- The back half of a dark waist band that hides a robot's laser scanner but lets it see out.
- Datum: x = y = 0 on the robot's upright axis, heights from the floor, +y backward.
- Outside: 268 mm wide at the side seams (y = 10) and reaching y = 98. Superellipse, power 2.2. The edge of the shell above stands about 2 to 3 mm outside it, that of the shell below up to 1.3 mm at the sides.
- Shell below ends at 882.5 mm; shell above begins at 931.4 mm.
- A lip 10 mm high stands inside, from 885 mm up. Its outside lies 3.1 mm within the band's outline.
- Scanner: infrared, centred at y = -42, its window between 902 and 920 mm.
- It carries no load but a visitor's hand. Indoors, 100 a year.

The scanner decides the material: smoked acrylic looks black, yet passes infrared. The beam must cross a smooth, even wall, so the band has no ribs, holes or screws. It is held only by glue on the lip, below the scanner's window.

I vacuum-form it with upright sides. Because the section is the same at every height, four bands can be cut from one taller forming, which suits a small series. The sides draw in by 3 degrees from the seam, so the piece leaves its plug.

The wall is 3 mm, which leaves 0.1 mm for glue at the lip. The band runs from 885 to 931 mm: a 0.4 mm seam above, and 2.5 mm below, where the lower shell needs room to grow. At the side seams it stops 0.2 mm short of the middle.

The model, in CadQuery:

```python
"""Band back."""

import math
import cadquery as cq

SEAM = 0.4  # between shells
SEAM_Y = 10
DRAFT = 3  # each side of the seam
BAND_Z, BAND_TOP, BAND_WALL = 885, 931, 3
BAND = (134, 98, 2.2)  # half width, back, exponent of the outline


def on_row(t):
    """The point of the band's outline at the angle t."""
    half, back, n = BAND
    c, s = math.cos(t), math.sin(t)
    depth = back - SEAM_Y
    r = (abs(c) ** n + abs(s) ** n) ** (-1 / n)
    return cq.Vector((half - math.tan(math.radians(DRAFT)) * depth * abs(r * s)) * r * c, SEAM_Y + depth * r * s)


def skin(wall=0.0, past=20):
    """The back of the band as a solid, its surface lying wall inside the outer one. It runs on past the seam."""
    lean, points = math.tan(math.radians(DRAFT)), []
    for i in range(17):
        t = math.pi * min(max(i / 16, 0.002), 0.998)
        along = on_row(t + 0.001) - on_row(t - 0.001)
        out = cq.Vector(along.y, -along.x).normalized()
        points.append(on_row(math.pi * i / 16) - out * wall)
    ways = [cq.Vector(-lean, way).normalized() * (points[1] - points[0]).Length for way in (1, -1)]
    first, last = points[0], points[-1]
    return (
        cq.Workplane("XY", origin=(0, 0, BAND_Z))
        .spline([(p.x, p.y) for p in points], tangents=[(w.x, w.y) for w in ways], parameters=list(range(17)), scale=False)
        .lineTo(last.x - lean * past, last.y - past)
        .lineTo(first.x + lean * past, first.y - past)
        .close()
        .extrude(BAND_TOP - BAND_Z)
    )


# trimmed at the seam
keep = (
    cq.Workplane("XY")
    .box(800, 400, BAND_TOP - BAND_Z, centered=(True, False, False))
    .translate((0, SEAM_Y + SEAM / 2, BAND_Z))
)

result = skin().intersect(keep).cut(skin(BAND_WALL))
```
